Where a mower's floating shell stands on its chassis, four tilting rods come up through holes in the deck. We need one part at each hole that keeps rain out and also pushes the rod back upright.

Heights are from the deck, on the hole's axis.

- The rod is 4.4 mm thick and pivots at −8. It tilts 11.5° any way, rises 2.5 mm and sinks 5 mm.
- Round the hole stands a plastic collar, 24 mm in outside diameter, from 2.5 to 8.
- Screw heads beside the collar limit you to 15.5 mm radius at its foot; a socket on the rod starts at 28.

On a 25° slope the shell pushes each rod sideways with 2.4 N and down, square to the deck, with 5.1 N, both 40 mm above the pivot, and this must not use up the travel. Sun, dew, frost. 40,000 a year.

One moulded bellows does both jobs. EPDM stands sun and frost, and stays springy.

The foot is 22.7 mm inside, stretched over the 24 mm collar. The top has a 4.1 mm hole that grips the 4.4 mm rod over 3.5 mm of height. Both joints seal by their own stretch, without clamps.

At full tilt the top moves 28 × sin 11.5° = 5.6 mm sideways. A plain cone would buckle on one side, so the wall has two folds that open and close, and these also take up the rise and sink.

The 2.4 N on the slope becomes 2.4 × 40 / 28 = 3.4 N at the grip while the rod is upright. As it leans, the shell's weight tips it further: at full tilt the 5.1 N acts 40 × sin 11.5° = 8 mm off the pivot, and the grip needs (2.4 × 40 + 5.1 × 8) / 28 = 4.9 N. So the boot must push back with more than 4.9 N when its top is 5.6 mm aside. A thin dust bellows would give way, so the walls of the folds are about 2 mm thick. Whether that is stiff enough has to be tested; rubber hardness is the adjustment.

It is pressed in a rubber mould, and the folds stretch off the core. The boot ends at 22 mm, clear of the socket.

CAD program (build123d, mm):

```python
"""Post boot. A bellows that seals the post and is the spring that centres its rod."""

from build123d import *

NECK_D = 4.4
BOOT_Z = (2.5, 22)


def profile(points):
    """A half section (radius, z), to be revolved about z."""
    return Face(Wire.make_polygon([(r, 0, z) for r, z in points]))


foot, top = BOOT_Z
outer = [(14, foot), (13.9, 9), (11, 11), (12.5, 13.5), (8.5, 15.5), (9.5, 18), (4.5, 20), (4.2, top)]
inner = [(NECK_D / 2 - 0.15, top), (NECK_D / 2 - 0.15, 18.5), (7, 17), (6, 15), (10, 12.8), (8.6, 10.5), (11.25, 8.2), (11.35, foot)]
with BuildPart() as boot:
    revolve(profile(outer + inner), Axis.Z)

result = boot.part
```
